- Half of a split clamp that holds an air hose on a tee's barb; this is the half with the threads. 20 a year.
- Datum: hose axis; z = 0 at the shoulder where the barb starts; the clamp splits on the plane y = 0.
- Barb: 8.2 mm shank to z = 4, then a 45° rise to an 11.2 mm bead at z = 5.5; it ends at z = 9, where the hose starts to bend.
- Over it lie a silicone tube with a 1 mm wall and 0.7 mm of nylon cloth. They should be squeezed by about a fifth.
- The mating half brings two M2 × 10 screws at x = ±8.8, z = 3, with their heads seated 4.5 mm beyond the split.
- Brackets on either side stand at least 31 mm apart across x, centred. Inside them, soft silicone sheets run past the collar, at least 24 mm apart across x, centred. A hub face lies 16.3 mm from the hose axis, on this half's side.
- Load: 500 kPa pushes the hose off with about 49 N. Wet.

A one-piece ring that passed the bead could not grip behind it, hence the split. The half is milled from acetal plate, and its two screw holes are drilled and tapped M2 in a jig.

The bore is 11 mm over the shank, which leaves 1.4 mm for 1.7 mm of hose wall, or 18% of squeeze. From z = 3.4 it opens at 45° to 14 mm and follows the bead at the same distance. Since the bead is wider than the 11 mm bore, a pull wedges the hose in the cone. With 45° flanks and no friction, 49 N parts the halves with 49 / π = 16 N, about 8 N a screw.

The half stops 0.2 mm short of the split plane, so the screws can close on the hose before the halves touch. About 5.3 mm of thread engages.

Outside, the collar is 23 mm wide, at least 0.5 mm clear of each silicone sheet and 4 mm clear of each bracket, and reaches 8.5 mm from the hose axis. Its corners slope off beside a 10 mm flat, and the thinnest wall is 1.5 mm.

CAD program (FreeCAD, mm):

```python
"""Collar base."""

import math
import FreeCAD as App
import Part
from FreeCAD import Vector

M2 = 2
BEAD_D = 11.2
BEAD_LAND = 0.4
TEE_BARB_D = 8.2
TEE_BEAD_AT = 4
COLLAR_W, COLLAR_H, COLLAR_LENGTH, COLLAR_FLAT, COLLAR_SIDE = 23, 17, 9, 10, 4.5
COLLAR_BORE = 11
COLLAR_SLIT = 0.4
COLLAR_SCREW_AT = (8.8, 3)
HOSE_WALL = (COLLAR_BORE - TEE_BARB_D) / 2


def half_section(points):
    corners = [Vector(x, 0, z) for x, z in points]
    return Part.Face(Part.makePolygon(corners + corners[:1]))


def tee_bead(lift):
    """(radius, distance from the tee's body) along a barb up to the crest of its bead, or along a layer that lies so far over it."""
    shank, crest = TEE_BARB_D / 2 + lift, BEAD_D / 2 + lift
    foot, rise = TEE_BEAD_AT - lift * math.tan(math.radians(22.5)), crest - shank
    return [(shank, 0), (shank, foot), (crest, foot + rise), (crest, TEE_BEAD_AT + rise + BEAD_LAND)]


def collar_outline():
    """Half a collar, seen along the hose."""
    right = [(COLLAR_FLAT / 2, COLLAR_H / 2), (COLLAR_W / 2, COLLAR_SIDE), (COLLAR_W / 2, COLLAR_SLIT / 2)]
    return [(-x, y) for x, y in right[::-1]] + right


def collar_half():
    """Two halves are screwed together behind the tee's bead. The bead is wider than their bore, so a pull wedges sleeve and tube in their cone."""
    bore = tee_bead(HOSE_WALL)[:3]
    corners = [Vector(x, y, 0) for x, y in collar_outline()[::-1]]
    half = Part.Face(Part.makePolygon(corners + corners[:1])).extrude(Vector(0, 0, COLLAR_LENGTH))
    section = half_section([(0, 0), *bore, (bore[-1][0], COLLAR_LENGTH), (0, COLLAR_LENGTH)])
    return half.cut(section.revolve(Vector(0, 0, 0), Vector(0, 0, 1), 360))


COLLAR_SCREWS = [Vector(side * COLLAR_SCREW_AT[0], 0, COLLAR_SCREW_AT[1]) for side in (1, -1)]

base = collar_half()
for position in COLLAR_SCREWS:
    base = base.cut(Part.makeCylinder(M2 / 2, COLLAR_H, position, Vector(0, 1, 0)))

result = base
Part.show(result)
```
